A drilling head runs on a size 20 profile rail, 2,940 mm long, above a welded 100 mm tube that isn't straight enough for it; this part must give the rail a true seat, parallel to the machine's table, within the 15 mm between tube and rail. Taking the rail's left end, seen from the front, and its centre line as datum, it receives M5 rail screws every 60 mm from 30, reaching 11 mm down; M4 screws of a 20 mm wide locating strip every 216 mm from 66, 20 mm to the rear; and 14 M5 screws of a 17 mm wide rack every 200 mm from 70, 36.5 mm to the rear. The tube has M6 threads 20 mm either side of the centre line, every 360 mm from 30. The rack pushes lengthwise with up to 2,700 N; 120 a year.

A loose bar can be ground true far more cheaply than a 3 m weldment can be milled. I saw S235 bright flat to 2,940 × 80 mm and grind its top, which takes 12 mm down to 11.8. That holds the 11 mm of rail screw and leaves 3.2 mm above the tube for resin.

Beside each of the 18 countersunk M6 holding screws, 15 mm along, is an M6 thread for a jack screw. The jacks set the bar straight and parallel to the table, resin is poured under it, and they come out once it has set. The other threads also go right through, so before the pour greased set screws plug them flush with the underside, and come out with the jacks to make room for the 11 mm of rail screw; jacks and holding screws are greased too, or the resin would lock them.

The bar reaches 30 mm in front of the rail's centre but 50 behind, because the rack's far side lies 47 mm back. Holding screws sit 0.3 mm below the face, since the locating strip covers one row of them. The strip's 14 threads are drilled through the jig that also drills the strip, so every screw finds its hole.

CAD program (FreeCAD, mm):

```python
"""Front seat.

x runs from the middle of the bar, with the rail's left end at -1470, y to the rear from the rail's centre line, and z up from the ground face.
"""

import FreeCAD as App
import Part
from FreeCAD import Vector

DOWN = Vector(0, 0, -1)


def both(half, middle=0):
    return middle - half, middle + half


def row(first, pitch, count):
    return tuple(first + pitch * k for k in range(count))


def grid(xs, ys, z):
    """Every point that the given coordinates make."""
    return [Vector(x, y, z) for x in xs for y in ys]


CLEAR = {3: 3.4, 4: 4.5, 5: 5.5, 6: 6.6, 8: 9, 10: 11}
SUNK = 0.3  # a countersunk head lies this far under the face
X_RAIL_Y = (600, 810)
SEAT_T = 11.8
LEDGE = 100
GUIDE_20_WIDTH = 20  # HGR20
GUIDE_20_SCREW = 5
RAIL_PITCH = 60
X_RAIL_HALF = 1470
X_RAIL_HOLES = row(-X_RAIL_HALF + RAIL_PITCH / 2, RAIL_PITCH, 49)
SEAT_HALF = 30
SEAT_SCREWS = grid(row(-1440, 360, 9), both(20), 0)
JACK_BESIDE = 15
STRIP_SCREW_X = row(-1404, 216, 14)
RACK_X = (-1450, 1250)
RACK_BACK = 630
RACK_SCREW_Y = 6.5
RACK_HOLES = row(RACK_X[0] + 50, 200, 14)
STRIP_Y = (X_RAIL_Y[0] + GUIDE_20_WIDTH / 2, RACK_BACK)


def holes(shape, points, way, d, depth):
    return shape.cut([Part.makeCylinder(d / 2, depth, p, way) for p in points])


def countersinks(shape, points, way, m, depth):
    """Clearance holes for ISO 10642 screws."""
    shape = holes(shape, points, way, CLEAR[m], depth)
    mouth = 1.12 * m + SUNK
    return shape.cut([Part.makeCone(mouth, 1, mouth - 1, p, way) for p in points])


def rail_seat(back):
    """A ground bar. Jack screws set it straight and parallel to the table's face, resin sets under it and they come out"""
    bar = Part.makeBox(2 * X_RAIL_HALF, SEAT_HALF + back, SEAT_T, Vector(-X_RAIL_HALF, -SEAT_HALF, -SEAT_T))
    bar = holes(bar, grid(X_RAIL_HOLES, (0,), 0), DOWN, GUIDE_20_SCREW, SEAT_T)
    bar = countersinks(bar, SEAT_SCREWS, DOWN, 6, SEAT_T)
    return holes(bar, [p + Vector(JACK_BESIDE, 0, 0) for p in SEAT_SCREWS], DOWN, 6, SEAT_T)


seat = rail_seat(LEDGE / 2)
seat = holes(seat, grid(RACK_HOLES, (RACK_BACK + RACK_SCREW_Y - X_RAIL_Y[0],), 0), DOWN, 5, SEAT_T)
seat = holes(seat, grid(STRIP_SCREW_X, (sum(STRIP_Y) / 2 - X_RAIL_Y[0],), 0), DOWN, 4, SEAT_T)

result = seat
Part.show(result)
```
